At each end of a 5 t indoor transfer cart, this member closes the frame and carries the deck's rim, the end panel's screw tabs, and the posts and brackets that hang below. Measured from the cart's middle line and down from the deck's underside, it meets the ends of two lengthwise beams, each 140 mm wide and 100 mm high, centred 260 mm to either side; the body skin's inner face lies 50 mm beyond those ends and starts to curve 440 mm from the middle. Cable bushings for 22 mm holes pass through it 50 mm down, at 128 mm to each side and, at one end of the cart only, also in the middle; a person may step on the rim with 1 kN, and 120 members are needed a year.

The member needs a tall face for the beams, a ledge for the deck, another for hanging parts, and a pocket behind the panel. A rolled 100 × 50 channel in S235, drawn 7 mm thick throughout, gives all four, so it is only sawn and drilled.

Its back stands against the beams and covers their full 100 mm height. The flanges reach 50 mm outward to the panel's inner face, and the 86 mm between them leaves room for screw tabs. A length of 880 mm ends it where the skin's corners begin to curve.

A 1 kN step at a flange's edge, 43 mm from the web and spread over 100 mm, gives 1,000 × 43/(100 × 7²/6) = 53 MPa, without help from the deck.

Three 22 mm holes sit at half height. Both ends get the middle one, though only one end uses it, so there is a single part to stock.

The model, in CadQuery:

```python
"""End channel, lying on its back: X runs across the cart from its middle line, Y up from half height, 50 mm below the deck's underside, and Z outward from the beams' ends."""

import cadquery as cq


def pair(x, y=0):
    return [(-x, y), (x, y)]


WIDTH = 1000
CORNER_R = 60
BEAM_H = 100
CHANNEL_W, CHANNEL_T = 50, 7  # the rolled section's root radii are left off
END_CHANNEL_L = WIDTH - 2 * CORNER_R
CHANNEL_GAP = BEAM_H - 2 * CHANNEL_T
BUSHING_HOLE, BUSHING_Y = 22, 128

CHANNEL_BUSHINGS = pair(BUSHING_Y) + [(0, 0)]  # the middle one is for the aerial's lead

gap = (
    cq.Workplane("XY")
    .box(END_CHANNEL_L, CHANNEL_GAP, CHANNEL_W, centered=(True, True, False))
    .translate((0, 0, CHANNEL_T))
)

beam = (
    cq.Workplane("XY")
    .box(END_CHANNEL_L, BEAM_H, CHANNEL_W, centered=(True, True, False))
    .cut(gap)
    .pushPoints(CHANNEL_BUSHINGS)
    .circle(BUSHING_HOLE / 2)
    .cutBlind(CHANNEL_T)
)

result = beam
```
